- Closes the top of a furnace's gas standpipe. Nitrogen enters through it, and methanol drips down through it from a sight glass.
- Standpipe: stainless, 42.4 mm outside, 37.2 mm inside. Its top edge is height 0.
- Above, on the same axis: the sight glass's stem, with a G3/8 male thread 10 mm long and an 8 mm bore. Stem, glass and needle valve weigh under 1 kg.
- At the side: a nitrogen hose tail with a 10 mm shank, level, its axis at height 26 mm.
- The drops must fall freely into the standpipe.
- Ammonia is present, so no copper alloys. Gas pressure is at most 4 kPa.
- Make 25 a year.

Three connections meet here: a wide pipe below, a threaded stem above and a hose tail at the side. I turn the cap from stainless 304 bar in one piece. It welds to the standpipe, resists ammonia and has no seam between the ports that could leak.

The foot matches the standpipe's 42.4 mm, so the two meet edge to edge. Above it the cap tapers to a 22 mm neck.

The cap is 54 mm tall to keep the ports apart. The nitrogen hole spans heights 21 to 31 mm. That leaves 9 mm to the taper below and 10.5 mm to the thread above, room to weld the tail without pulling the thread.

The G3/8 thread is 12.5 mm deep for the stem's 10 mm and has 2.7 mm of wall round it. Below it the bore is 15.5 mm, nearly twice the stem's, so the drops fall clear of the wall.

CAD program (build123d, mm):

```python
"""Standpipe cap. G3/8 port above, for the sight feed."""

from build123d import *

G38 = 16.662
PORT_DEPTH = 12.5
THREAD_MOUTH = 0.3  # countersink of a tapped hole, beyond its major diameter
STANDPIPE_D = 42.4
DRIP_TOP = 2226
DRIP_NECK_D = 22
DRIP_NECK_H = 54
DRIP_NECK_BORE = 15.5
NITROGEN_PORT = (60, 2252)
SMALL_TAIL = (10, 12, 18)
LOW = (Align.CENTER, Align.CENTER, Align.MIN)


def polar(azimuth, r=0, z=0, aside=0):
    return Rot(0, 0, azimuth) * Pos(r, aside, z)


def outward(azimuth, r, z, aside=0):
    """A place on a wall, whose z points away from the axis and whose x points down."""
    return polar(azimuth, r, z, aside) * Rot(0, 90, 0)


def drill_at(d, places, depth):
    with Locations(*places):
        Cylinder(d / 2, depth, align=LOW, mode=Mode.SUBTRACT)


def turned(*profile):
    """A piece turned about z from (radius, z) points."""
    with BuildPart() as part:
        with BuildSketch(Plane.XZ):
            Polygon(*profile, align=None)
        revolve(axis=Axis.Z)
    return part.part


def countersink(thread, z, inward):
    """Outline of a tapped hole's 118 degree countersink, from the face in."""
    return [(thread / 2 + THREAD_MOUTH, z), (thread / 2, z + 0.6 * inward * THREAD_MOUTH)]


r, neck, bore, floor = STANDPIPE_D / 2, DRIP_NECK_D / 2, DRIP_NECK_BORE / 2, DRIP_NECK_H - PORT_DEPTH
with BuildPart() as part:
    add(turned((bore, 0), (r, 0), (r, 4), (neck, 12), (neck, DRIP_NECK_H - 0.5), (neck - 0.5, DRIP_NECK_H),
               *countersink(G38, DRIP_NECK_H, -1), (G38 / 2, floor), (bore, floor)))
    drill_at(SMALL_TAIL[0], [outward(0, 0, NITROGEN_PORT[1] - DRIP_TOP)], r)

result = part.part
```
